Battery cells stand in a steel drawer in three long columns of eight. Something must fill the long gaps beside the columns. Datum: the drawer's floor.

- Gaps: nominally 8 wide and 1,472 long, four in all: two between columns, two along the drawer's walls.
- Cells are 175 long, 210 wide and 330 high, 28 kg each, with moulded cases that vary a little in size.
- Drain holes lie in the floor of the inner gaps, so the lowest 10 mm stays open.
- The drawer's end plates close the gaps at both ends. Whatever fills a gap is glued to them by its ends, which keeps it at its height.
- Other strips run across the drawer from 150 above the floor upward.
- Knocks of up to 0.5 g sideways. Cells must not rub or rattle.
- Any cell can be lifted out alone. Spilt acid and damp are possible. 240 a year.

The gap varies with the cells, so a rigid spacer would either jam or rattle. I use a strip of soft closed-cell foam, 9 thick. It squeezes where a case is large, and doesn't soak up acid or water. At 8 it would only just fill a nominal gap: three cases each 1 under size would leave 3 of play across the drawer, and those cells could rattle. At 9 the four strips have 4 of squeeze between them, enough for cases up to 1.3 under size.

One strip runs the full 1,472. Eight short pads would each need placing, and could be dragged out with a cell.

The strip is 140 high, which fills the band between the open drain space and the crossing strips. In a sideways knock three cells push on one patch: 84 kg at 0.5 g is 412 N, spread over 175 x 140 mm. That is 0.017 MPa, gentle enough for soft foam to hold without collapsing.

It is a plain rectangle cut from sheet on the laser, so it needs no tool, and the same piece fits all four gaps.

CAD program (FreeCAD, mm):

```python
"""Side liner. It lies flat: x along the drawer, y up from the strip's middle, which is 80 above the drawer's floor."""

import FreeCAD as App
import Part
from FreeCAD import Vector

CELL_L = 175
ROWS = 8
GAP = 8  # between the cells, and all round them
LINER_T = 9  # before it is squeezed into the gap
LINER_H = 140
ROW_PITCH = CELL_L + GAP
WELL_L = ROWS * ROW_PITCH + GAP

length = WELL_L
width = LINER_H
t = LINER_T

plate = Part.makeBox(length, width, t, Vector(-length / 2, -width / 2, 0))

result = plate
Part.show(result)
```
